Exhaust air has to cross a vacuum chamber without leaking into it, and be quietened on the way. A foam lining 2.5 mm thick goes inside this part and must leave a clear way of 20 mm.

Lengths count along the common axis, from the floor of the first socket.
- Sockets at both ends: 29.5 mm bore, 8 mm deep, with a 1.2 mm lead-in. Their floors are 210.6 mm apart.
- Each end seals with an O-ring of 26.5 x 1.5 mm.
- It is slid in blind from one end, along foam ledges that allow 31 mm of width. The second socket closes over it last.
- The chamber outside is at −80 kPa; the exhaust inside is about 5 kPa above the atmosphere.
- 240 pieces a year.

The lining and the clear way fix the bore at 20 + 2 x 2.5 = 25 mm. With a 2.5 mm wall that is a 30 mm drawn tube in 6061-T6, so only the ends need turning.

Pressure does not set the wall: 85 kPa gives 0.085 x 12.5/2.5 = 0.4 MPa. The O-ring groove does. It is cut to 27.1 mm and leaves 1.05 mm under it, which a thinner tube would not have. In the 29.5 mm socket the 1.5 mm cord has 1.2 mm of room, a squeeze of 20%.

Both ends are turned to 29.4 mm over 10 mm, longer than the sockets are deep. The grooves start 3 mm from the ends, so they are well inside when the tube is home. A 0.8 mm chamfer helps the tube find the lead-in.

At 210 mm long it has 0.3 mm of play at each end, so closing the second socket never clamps it. Both ends are alike, and it fits either way round.

The model, in build123d:

```python
"""Silencer tube. It lies along z with its middle at z = 0; the socket floors are at z = -105.3 and 105.3."""

from build123d import *

LEAD_IN = 0.4
SILENCER_D, SILENCER_WALL, SILENCER_L, SILENCER_END_D, SILENCER_END_L = 30, 2.5, 210, 29.4, 10
RING_GROOVE_D = 27.1
RING_GROOVE_W = 2
RING_GROOVE_AT = 3


def turned(points):
    """A solid of revolution about z through (diameter, z) points."""
    with BuildPart(mode=Mode.PRIVATE) as solid:
        with BuildSketch(Plane.XZ):
            Polygon(*[(d / 2, z) for d, z in points], align=None)
        revolve(axis=Axis.Z)
    return solid.part


SILENCER_BORE = SILENCER_D - 2 * SILENCER_WALL
RING_AT = SILENCER_L / 2 - RING_GROOVE_AT - RING_GROOVE_W / 2

end = SILENCER_L / 2
half = [(SILENCER_D, end - SILENCER_END_L), (SILENCER_END_D, end - SILENCER_END_L), (SILENCER_END_D, RING_AT - RING_GROOVE_W / 2), (RING_GROOVE_D, RING_AT - RING_GROOVE_W / 2),
        (RING_GROOVE_D, RING_AT + RING_GROOVE_W / 2), (SILENCER_END_D, RING_AT + RING_GROOVE_W / 2), (SILENCER_END_D, end - 2 * LEAD_IN), (SILENCER_END_D - 4 * LEAD_IN, end), (SILENCER_BORE, end)]
with BuildPart() as tube:
    add(turned([*half, *[(d, -z) for d, z in reversed(half)]]))

result = tube.part
```
